Two cast arm stubs stand in the tail of a drone, and at full thrust their tops are pushed toward each other with 2.9 kN. You're designing the strut between them. It also closes the two open pockets the stubs stand in.

Datum: centreline and tank centre, y rearward. The stub tops and pocket rims are level.
- M5 countersunk screws into the stubs: (±191.8, 234.6), (±174.1, 192.9), (±172, 225).
- M4 screws into the moulded pocket walls: (±176, 256), (±179.5, 170). These places scatter by some tenths.
- The hinge bolts' nuts and ends stand up at (±212, 211), 9 mm above the stub tops. A socket wrench must reach the nuts; allow 19 mm.
- A battery socket, 64 × 19 mm, comes up through the middle at (0, 226). It hangs from M4 screws at (±43, 226).
- The battery passes in front, up to y 197 for |x| < 119.
- A cover comes down over the middle. Its sides, notched for the strut, stand at x ±162, and two of its screw wells, 10.7 mm across, at (±100, 204).
- Outside the cover the pockets' outline runs from (±162, 148.7) round two corners, at (±231.5, 200.4) and (±202.1, 261.7), to (±162, 263.3). These two corners are rounded by 6 mm.

Outdoors, pesticide. 2,000 a year.

This is a flat strut, so I cut it from 6061-T6 plate by laser and then countersink it. No tool has to be paid for.

Thickness follows from buckling. Between the inner screws it is 344 mm long, and in the middle 47 mm wide. At 6 mm a plain strip with pinned ends would buckle at 4.9 kN, or about 3.8 kN with the socket's opening in it. At 5 mm that falls to 2.2 kN, below the load. Beside the opening 27 mm of width remains, or 18 MPa.

The front edge lies at y 210 in the middle, clear of the battery and 0.6 mm clear of the cover's screw wells, and comes forward outside them. The ends widen to the outline of the pockets and bear on their rims as lids. The holes into the moulded walls are 5 mm for M4, to take up scatter. Those for the socket are 4.5 mm. The plate is powder-coated. Powder draws thin over a sharp edge, and pesticide then gets at the metal. So the edges are broken by 0.3 mm on both faces before coating.

The part in build123d (millimetres):

```python
"""Rear spar: the strut between the stubs.

x and y count from the brief's datum, z from the drone's belly; the stub tops lie at z = 127.
An ear is the pocket that a stub stands in, and the tub is the moulding that both pockets belong to.
"""

import math
from collections import namedtuple
from build123d import *

EDGE_R = 6
CLEAR = {3: 3.4, 4: 4.5, 5: 5.5, 6: 6.6}  # ISO 273 clearance holes
WIDE_CLEAR = {3: 4, 4: 5}  # where a pattern spans a tub, its holes take up the scatter of the shrinkage
COUNTERSINK = {4: 9, 5: 11.2}  # for ISO 10642 heads
TUB_X = 162
HINGE_X, HINGE_OFFSET = 212, 16
FRONT_HINGE_Y, FRONT_ARM_Z, FRONT_SWEEP = -204, 42, -24
REAR_HINGE_Y, REAR_ARM_Z, REAR_SWEEP = 211, 97, 25.6
EAR = [(-70, -78), (13, -34), (13, 34), (-100, 56)]
REAR_EAR_SCREWS = [(-13, -40.2), (-47, 38.9)]  # they hold the rear spar down on the walls of each ear
STUB_SEAT = 30
STUB_SCREWS = [(-8, -14), (-42, 16), (-30, -14)]
SPAR_T = 6
SPAR_EDGE = 0.3  # the edges are broken on both faces, since powder draws thin over a sharp one
SPAR_TOP = STUB_SEAT + SPAR_T
REAR_SPAR_Y = (186, 257)
REAR_SPAR_NECK = 210
PIVOT_ACCESS = 19
SOCKET_Y = 226
SOCKET_SIZE = (64, 19)
SOCKET_SCREWS = [(s * 43, SOCKET_Y) for s in (1, -1)]  # its flange hangs under the rear spar
CUT = Mode.SUBTRACT
Z = Vector(0, 0, 1)
Arm = namedtuple("Arm", "name side front hand fold frame")


def arm(name, side, front):
    """hand is 1 where the arm folds anticlockwise; frame lies in the body's frame."""
    y, z, sweep = (FRONT_HINGE_Y, FRONT_ARM_Z, FRONT_SWEEP) if front else (REAR_HINGE_Y, REAR_ARM_Z, REAR_SWEEP)
    hand = side if front else -side
    frame = Pos(side * HINGE_X, y, z) * Rot(0, 0, sweep if side > 0 else 180 - sweep) * Pos(0, -hand * HINGE_OFFSET, 0)
    return Arm(name, side, front, hand, 90 + abs(sweep), frame)


ARMS = [arm("front right", -1, True), arm("front left", 1, True), arm("rear left", 1, False), arm("rear right", -1, False)]
REAR_ARMS = ARMS[2:]


def level(z):
    return Plane.XY.offset(z)


def oblong(x0, x1, y0, y1):
    return [(x0, y0), (x1, y0), (x1, y1), (x0, y1)]


def paired(points):
    """The points and their mirror images across x = 0, in order round an outline."""
    return [*points, *((-p[0], *p[1:]) for p in reversed(points) if p[0])]


def at_height(points, z):
    return [(x, y, z) for x, y in points]


def point(frame, *p):
    return (frame * Pos(*p)).position


def polygon(points, mode=Mode.ADD):
    clockwise = sum(a[0] * b[1] - a[1] * b[0] for a, b in zip(points, [*points[1:], points[0]])) < 0
    Polygon(*(points[::-1] if clockwise else points), align=None, mode=mode)


def pad(plane, outline, height, r=0, taper=0, both=False, mode=Mode.ADD, end_r=0):
    """An outline with corners of radius r, extruded; it narrows by taper away from the plane, and end_r rounds its far end."""
    with BuildPart() as feature:
        with BuildSketch() as sketch:
            polygon(outline)
            if r:
                fillet(sketch.vertices(), r)
        extrude(amount=abs(height), taper=taper)
        if end_r:
            fillet(feature.edges().group_by(Axis.Z)[-1], end_r)
        if both or height < 0:
            mirror(about=Plane.XY, mode=Mode.ADD if both else Mode.REPLACE)
    add(plane.location * feature.part, mode=mode)


def turned(profile, at=(0, 0, 0), along=Z, mode=Mode.ADD):
    """A profile of (radius, height), revolved."""
    with BuildPart() as feature:
        with BuildSketch(Plane.XZ):
            polygon(profile)
        revolve(axis=Axis.Z)
    add(Plane(Vector(at), z_dir=along).location * feature.part, mode=mode)


def rod(at, along, d, length, taper=0, mode=Mode.ADD):
    """A round boss or hole, d across at its start, at a point or at each of a list."""
    end = d / 2 - length * math.tan(math.radians(taper))
    planes = [Plane(Vector(p), z_dir=along) for p in (at if isinstance(at, list) else [at])]
    add([Solid.make_cone(d / 2, end, length, plane) if taper else Solid.make_cylinder(d / 2, length, plane) for plane in planes], mode=mode)


def hole(at, along, d, depth, taper=0):
    rod(at, along, d, depth, taper, CUT)


def ear_plan(a, outline):
    return [tuple(point(a.frame, x, a.hand * y, 0))[:2] for x, y in outline]


def on_ear(a, points, z):
    return [point(a.frame, u, a.hand * v, z) for u, v in points]


LID_POSTS = [at for a in REAR_ARMS for at in on_ear(a, REAR_EAR_SCREWS, STUB_SEAT)]


def socket_outline(grown=0):
    x, y = (size / 2 + grown for size in SOCKET_SIZE)
    return oblong(-x, x, SOCKET_Y - y, SOCKET_Y + y)


def countersink(at, d, depth):
    turned([(0, 0), (COUNTERSINK[d] / 2, 0), (CLEAR[d] / 2, (COUNTERSINK[d] - CLEAR[d]) / 2), (CLEAR[d] / 2, depth), (0, depth)], at, -Z, CUT)


def spar_screws(arms):
    return [at for a in arms for at in on_ear(a, STUB_SCREWS, SPAR_TOP)]


REAR_SPAR_HOLES = [(WIDE_CLEAR[4], [at + Z * SPAR_T for at in LID_POSTS]), (CLEAR[4], at_height(SOCKET_SCREWS, REAR_ARM_Z + SPAR_TOP))]


def rear_spar_blank():
    """Its ends are the lids of the rear ears, and bear on their rims."""
    (front, back), z, beside = REAR_SPAR_Y, REAR_ARM_Z + STUB_SEAT, TUB_X + 1.5
    with BuildPart() as spar:
        with BuildSketch(level(z)) as plan:
            for a in REAR_ARMS:
                polygon(ear_plan(a, EAR))
            Rectangle(2 * beside, 800, mode=CUT)
            polygon(paired([(122, REAR_SPAR_NECK), (140, front), (beside + 5, front), (beside + 5, back)]))
            fillet(plan.vertices().filter_by(lambda v: abs(abs(v.X) - beside) > 1), EDGE_R)
            fillet(plan.vertices().filter_by(lambda v: abs(abs(v.X) - beside) < 0.01), 1.5)
        extrude(amount=SPAR_T)
        pad(level(z), socket_outline(0.5), SPAR_T, 3.5, mode=CUT)
        for a in REAR_ARMS:
            hole(on_ear(a, [(0, HINGE_OFFSET)], STUB_SEAT), Z, PIVOT_ACCESS, SPAR_T)
    return spar.part


with BuildPart() as spar:
    add(rear_spar_blank())
    for d, screws in REAR_SPAR_HOLES:
        hole(screws, -Z, d, SPAR_T)
    chamfer(spar.edges().group_by(Axis.Z)[-1], SPAR_EDGE)  # before the countersinks, whose rims are blunt
    for at in spar_screws(REAR_ARMS):
        countersink(at, 5, SPAR_T)
    chamfer(spar.edges().group_by(Axis.Z)[0], SPAR_EDGE)

result = spar.part
```
